Two straps hold a subsea vehicle's power unit down on its saddles, so 12 are needed a year. The motor's body is 340 mm in diameter and lies level; taking its axis as datum, each strap passes down through a bearer whose underside is 280 mm below, by two upright 17.5 mm holes 356 mm apart, and foam begins 335 mm below. The unit weighs 375 kg and its pump overhangs one end, so if it is thrown upward at 3 g the nearer strap takes 8.5 kN; the strap stands in sea water and must come undone for service.

A U-bolt goes round the motor and through the bearer in one piece. I bend it from 16 mm stainless 316 rod, which stands sea water. The lock nuts are stainless too and can seize on dry threads, so the threads get anti-seize paste before the nuts go on; that lets them be undone later.

The bend's inside radius is 170 mm, so it lies on the motor, and the legs come out 356 mm apart. Each carries half of 8.5 kN. On the M16 thread's 157 mm² that is 27 MPa.

The legs end 307 mm below the axis. That leaves 27 mm under the bearer for a lock nut 19.6 mm high, and 28 mm of clearance above the foam.

Each leg has 40 mm of thread. It starts 13 mm up inside the bearer, so the nut can pull tight before it runs out. The threads are cut while the rod is straight, then the rod is bent.

CAD program (CadQuery, mm):

```python
"""Motor strap."""

import cadquery as cq

SIDES = (-1, 1)
RAIL_H = 80
SKID_TOP = 520
DECK = SKID_TOP + RAIL_H
HPU_Z = 800
HPU_D = 340
ROD = 16
UNDER = HPU_Z - HPU_D / 2 - DECK

left, right = [s * (HPU_D + ROD) / 2 for s in SIDES]
u_bolt_leg = round(HPU_D / 2 + UNDER + RAIL_H + 1.7 * ROD)

path = (
    cq.Workplane("XY")
    .moveTo(right, -u_bolt_leg)
    .lineTo(right, 0)
    .threePointArc((0, right), (left, 0))
    .lineTo(left, -u_bolt_leg)
)

result = (
    cq.Workplane("ZX", origin=(right, -u_bolt_leg, 0))
    .circle(ROD / 2)
    .sweep(path)
)
```
